Rain must be kept out of the joint under the flat top of a control box's lid. Distances count back from the box's front wall and sideways from its middle. A ledge 42 mm wide runs along the front. At each end the seal meets the bare edge of a 2 mm wall, whose outer face is 597 mm from the middle. The closed lid stands 2 mm above ledge and walls. Its flat top begins to slope down about 199 mm back. Four M5 lid screws pass through, 28 mm back, at 135 and 410 mm each side. Buttons and a meter hang from the lid behind the ledge. The lid is opened for service. One per machine, 200 a year.

The seal has to close a 2 mm gap on a broad ledge and on thin sheet edges, under the light grip of M5 screws. That calls for a soft material: closed-cell foam, which doesn't soak up water. At 3 mm thick it is pressed together by a third, which takes nine screws along the front, as the last two paragraphs show.

It is cut in one piece from self-adhesive sheet and stuck to the lid, so it lifts away with it and there are no butt joints at the front corners. The shape is a U, 1,194 mm wide and 197 mm deep, and open at the back. It starts 2 mm behind the front wall and ends 199 mm back, where the slope begins. Side bands that stopped 3 mm sooner, clear of the lid's bend, would leave a hole about 3 mm long and 2 mm high at each end, where rain gets in. The last 1 mm lies under the bend, and the soft foam gives way to it.

The front band is 34 mm wide, enough to take the screws and their stops in 11 mm holes and still lie on the ledge. The side bands are 12 mm wide and end level with the walls' outer faces, so that each 2 mm edge presses into foam. The inner corners have a 10 mm radius against tearing.

Four screws can't press the front band over its whole length. Soft closed-cell foam takes about 0.03 N/mm² to give a third, so the band pushes up with 34 x 0.03 = 1 N per mm. The lid is flat 1.5 mm steel sheet without a front lip (I = 199 x 1.5³ / 12 = 56 mm⁴), and its corners lie 187 mm beyond the screws at 410 mm. That load would lift them by 1 x 187⁴ / (8 x 210,000 x 56) = 13 mm, and there is only 1 mm of squeeze to lose. So the seal has holes for nine screws, at 0, 135, 272, 410 and 560 mm from the middle; over the longest span, 150 mm, the lid lifts by about 0.3 mm, which leaves 0.7 mm of squeeze. The designers of the lid and of the box are asked for the five new places, at 0, 272 and 560 mm: a screw hole in the lid and an M5 nut in the ledge at each, like the four they have.

Without a stop, the screws would crush the foam flat beside them. The box's designer is therefore also asked for a 2 mm stop at each of the nine screws: two M5 washers, each 1 mm thick, glued to the ledge. They are 10 mm across, and the seal's 11 mm holes clear them.

CAD program (build123d, mm):

```python
"""Lid gasket."""

from functools import cache
from build123d import *

CUT = Mode.SUBTRACT
SHEET = 2
GAUGE = 3
CLEAR = {3: 3.4, 4: 4.5, 5: 5.5, 6: 6.6, 8: 9, 10: 11, 12: 13, 16: 17, 20: 21}  # clearance holes
BOX_FRONT = -517
BOX_Y = 597
CHAMFER_X = -716
LID_SCREW_X = -545
LID_SCREW_Y = (-560, -410, -272, -135, 0, 135, 272, 410, 560)  # so close that the flat lid keeps the foam pressed
GASKET_W = (34, 12)


def block(x, y, z, r=0, mode=Mode.ADD):
    """A block between pairs of x, y and z, its upright edges rounded by r."""
    with BuildSketch(Plane.XY.offset(min(z))) as plan:
        with Locations((sum(x) / 2, sum(y) / 2)):
            Rectangle(abs(x[1] - x[0]), abs(y[1] - y[0]))
        if r:
            fillet(plan.vertices(), r)
    extrude(plan.sketch, abs(z[1] - z[0]), dir=(0, 0, 1), mode=mode)


def holes(plane, points, d, depth=2000):
    """Holes square to a plane, so deep on each side of it."""
    with Locations(plane), Locations(*points):
        Cylinder(d / 2, 2 * depth, mode=CUT)


def both(size):
    return -size / 2, size / 2


@cache
def make_lid_gasket():
    """Stuck under the lid's top; the front ledge and the edges of both ends press a third into it.
    x runs forward, with the box's front wall at -517; y counts from the middle; z = 0 is the lid's underside, and the foam hangs below it."""
    rear, front = CHAMFER_X, BOX_FRONT - SHEET  # the side bands reach the lid's slope
    with BuildPart() as gasket:
        block((rear, front), both(2 * BOX_Y), (0, -GAUGE))
        block((rear - 20, front - GASKET_W[0]), both(2 * (BOX_Y - GASKET_W[1])), (0, -GAUGE), 10, CUT)
        holes(Plane.XY, [(LID_SCREW_X, y) for y in LID_SCREW_Y], CLEAR[10])  # round the stops, M5 washers 10 across
    return gasket.part


result = make_lid_gasket()
```
